Please design the right-hand outer wall of a benchtop analyser. It closes the bay with the mains electrics, so nothing may be poked through it; rear fans move the air.

Datum: x from the cabinet's middle, y to the rear and z up from the bench, under the front crease. The side outline runs through (y, z) = (36, 12), (0, 55), (72, 464), (508, 464) and (508, 12), and your wall must continue it flush.

The skirts of floor pan and lid have their outer faces at x = 255.3. They hold M3 threads at (108, 26), (428, 26), (152, 451) and (428, 451). The front frame's side edge is at x = 239.5. The rear wall ends at x = 251.5, with its outer face at y = 506.5. Stay inside x = 260, screw heads excepted.

It comes off for service, and an earth stud will be welded to its inner face. Indoor laboratory, acid drips, 400 a year.

The wall has to cover three joints as well as the side, so I make it a shallow pan: 1.21 mm steel, laser-cut, folded and powder-coated against drips. At 400 a year, folding needs no special tool. Cut edges left sharp would cut a hand in service and thin the coat, so I have the blank brushed on both faces before it is folded; that breaks them by 0.3 mm, which the program leaves undrawn. The earth stud is welded on before coating, with its thread and flange masked, as neither the weld nor the earth contact works through paint.

Its inner face lies on the skirts at x = 255.3, which puts the outside at 256.5. Four flanges follow the plinth, the leaning front, the top and the rear. They are 16 mm deep, so they end at x = 240.5. That leaves a 1 mm seam to the front frame and laps the rear wall by 11 mm. The bottom edge stays flat.

Neighbouring flanges stop short of each other at the corners, so the corners need no welding and each can be bent freely. The flanges also stiffen the thin sheet.

Four 3.4 mm holes match the M3 threads. There are no other openings, because this side covers mains parts. With the screws out, the wall pulls straight off sideways, as far as its earth wire allows.

The part in FreeCAD (millimetres):

```python
"""Right wall. Plain"""

import math
import FreeCAD as App
import Part
from FreeCAD import Vector

PANEL = 1.21  # the blank is brushed on both faces before it is folded, which breaks its cut edges 0.3; the break isn't drawn
CLEAR = {2: 2.4, 2.5: 2.9, 3: 3.4, 4: 4.5, 5: 5.5}
HALF, HEIGHT, REAR, BOTTOM = 256.5, 464, 508, 12
CREASE = 55
LEAN = 10
PLINTH = 36
WRAP = 16
SLOPE = math.tan(math.radians(LEAN))
BROW = (HEIGHT - CREASE) * SLOPE
INSIDE = HALF - PANEL
PAN_WALL_SCREWS, LID_WALL_SCREWS = [(108, 26), (428, 26)], [(152, 451), (428, 451)]


def flange(start, end, outward, toward, t, height):
    """Bends the plate's edge from start to end, given on its outer face, through 90 degrees."""
    reach, diagonal = 2 * t, math.sqrt(0.5)

    def at(u, v):
        return start + outward * u + toward * v

    profile = Part.Wire([
        Part.LineSegment(at(0, t), at(0, 0)).toShape(),
        Part.Arc(at(0, 0), at(reach * diagonal, reach - reach * diagonal), at(reach, reach)).toShape(),
        Part.LineSegment(at(reach, reach), at(reach, height)).toShape(),
        Part.LineSegment(at(reach, height), at(t, height)).toShape(),
        Part.LineSegment(at(t, height), at(t, reach)).toShape(),
        Part.Arc(at(t, reach), at(t * diagonal, reach - t * diagonal), at(0, t)).toShape(),
    ])
    return Part.Face(profile).extrude(end - start)


def side_wall(side):
    """A shallow pan that wraps round the plinth, the front, the top and the rear."""
    face, bend = side * HALF, 2 * PANEL
    rim = [Vector(face, y, z) for y, z in ((PLINTH, BOTTOM), (0, CREASE), (BROW, HEIGHT), (REAR, HEIGHT), (REAR, BOTTOM))]
    ways = [(b - a).normalize() for a, b in zip(rim, rim[1:])]
    outs = [Vector(1, 0, 0).cross(way) for way in ways]
    inner = [rim[0] + Vector(0, bend / -outs[0].y, 0)]
    inner += [point - (a + b) * (bend / (1 + a.dot(b))) for point, a, b in zip(rim[1:], outs, outs[1:])]
    inner += [rim[-1] - outs[-1] * bend]

    plate = Part.Face(Part.makePolygon(inner + [inner[0]])).extrude(Vector(side * INSIDE - face, 0, 0))
    flanges = []
    for k, (way, out) in enumerate(zip(ways, outs)):
        start, end = inner[k] + way * (0.3 if k else 1.5), inner[k + 1] - way * 0.3
        flanges.append(flange(start, end, out, Vector(-side, 0, 0), PANEL, WRAP))
    wall = plate.multiFuse(flanges).removeSplitter()

    for y, z in PAN_WALL_SCREWS + LID_WALL_SCREWS:
        wall = wall.cut(Part.makeCylinder(CLEAR[3] / 2, PANEL + 2, Vector(face + side, y, z), Vector(-side, 0, 0)))
    return wall


result = side_wall(1)
Part.show(result)
```
